Please design the screw that tightens a wire clamp in a 63 A household terminal. It turns in place: its tip presses on a copper tongue while the clamp climbs its thread. Heights are in mm above the tongue's top face, along the screw's axis.

- Clamp: M5 x 0.8 thread, 3.1 long. Its upper face stands at 3.4 when open and at 10.1 when fully closed.
- Cover: a cavity 7.4 across, from 11.0 to 14.5, and above it a 6 mm hole for the screwdriver. The screw must not fall out through that hole, whichever way the unit is held.
- Tools: a size 2 cross bit or a 1.0 x 5.5 blade.
- Load: 2.5 N·m, applied again whenever the terminal is retightened.

It is live in service and sits in a dry indoor cupboard. With four to a unit, we need 800,000 a year.

At 2.5 N·m an M5 screw pulls with about 2.5/(0.2 x 0.005) = 2500 N. Over its 14.2 mm² stress area that is 176 N/mm², so it is cold headed from 23MnB4 bolt steel, hardened and zinc plated. The thread is rolled.

The shank is 11 mm long. The closed clamp reaches 10.1 mm, which leaves 0.9 mm below the head for the thread to run out. The tip is chamfered by 0.6 mm to start the thread and ends in a 3.8 mm flat that bears on the tongue.

The head is 7 mm across, so it can't pass the 6 mm hole. Its 3.3 mm height ends 0.2 mm below the cavity's roof.

It takes both tools: a cross 2.6 mm deep, and a slot 1.2 mm wide and 1.3 mm deep for the 1.0 mm blade. The room for the bit's point goes 0.35 mm deeper and still ends 0.35 mm above the underside of the head, so the recess doesn't weaken the shank.

CAD program (build123d, mm):

```python
"""Terminal screw."""

from build123d import *

SCREW_D = 5
SCREW_L = 11
HEAD_D = 7
HEAD_H = 3.3
CROSS_SPAN, CROSS_DEPTH, SLOT_W, SLOT_DEPTH = 4.8, 2.6, 1.2, 1.3  # for a size 2 cross bit or a 1.0 x 5.5 blade
POINT_R, POINT_DEPTH = 1.1, 0.35  # room for the point of the bit
DOWN = (Align.CENTER, Align.CENTER, Align.MAX)
CUT = Mode.SUBTRACT


def cross(span):
    """Corners of a cross recess; the ends of its arms stand upright instead of sloping"""
    arm = [(span / 2, -0.5), (span / 2, 0.5), (1.1, 0.5), (0.5, 1.1)]
    return [(x * c - y * s, x * s + y * c) for c, s in ((1, 0), (0, 1), (-1, 0), (0, -1)) for x, y in arm]


def screw_section():
    with BuildSketch(Plane.XZ, mode=Mode.PRIVATE) as section:
        r = SCREW_D / 2
        Polygon((0, 0), (r - 0.6, 0), (r, 0.6), (r, SCREW_L), (HEAD_D / 2, SCREW_L), (HEAD_D / 2, SCREW_L + HEAD_H), (0, SCREW_L + HEAD_H), align=None)
        fillet(section.vertices().group_by(Axis.Y)[-1].sort_by(Axis.X)[-1], 0.8)
        fillet(section.vertices().filter_by_position(Axis.Y, SCREW_L - 0.1, SCREW_L + 0.1), 0.25)
    return section.sketch


with BuildPart() as screw:
    revolve(screw_section(), Axis.Z)
    with BuildSketch(Plane.XY.offset(SCREW_L + HEAD_H)):
        Polygon(*cross(CROSS_SPAN), align=None)
    extrude(amount=-CROSS_DEPTH, mode=CUT)
    with Locations((0, 0, SCREW_L + HEAD_H - CROSS_DEPTH)):
        Cone(0, POINT_R, POINT_DEPTH, align=DOWN, mode=CUT)
    with Locations((0, 0, SCREW_L + HEAD_H)):
        Box(HEAD_D, SLOT_W, SLOT_DEPTH, align=DOWN, mode=CUT)

result = screw.part
```
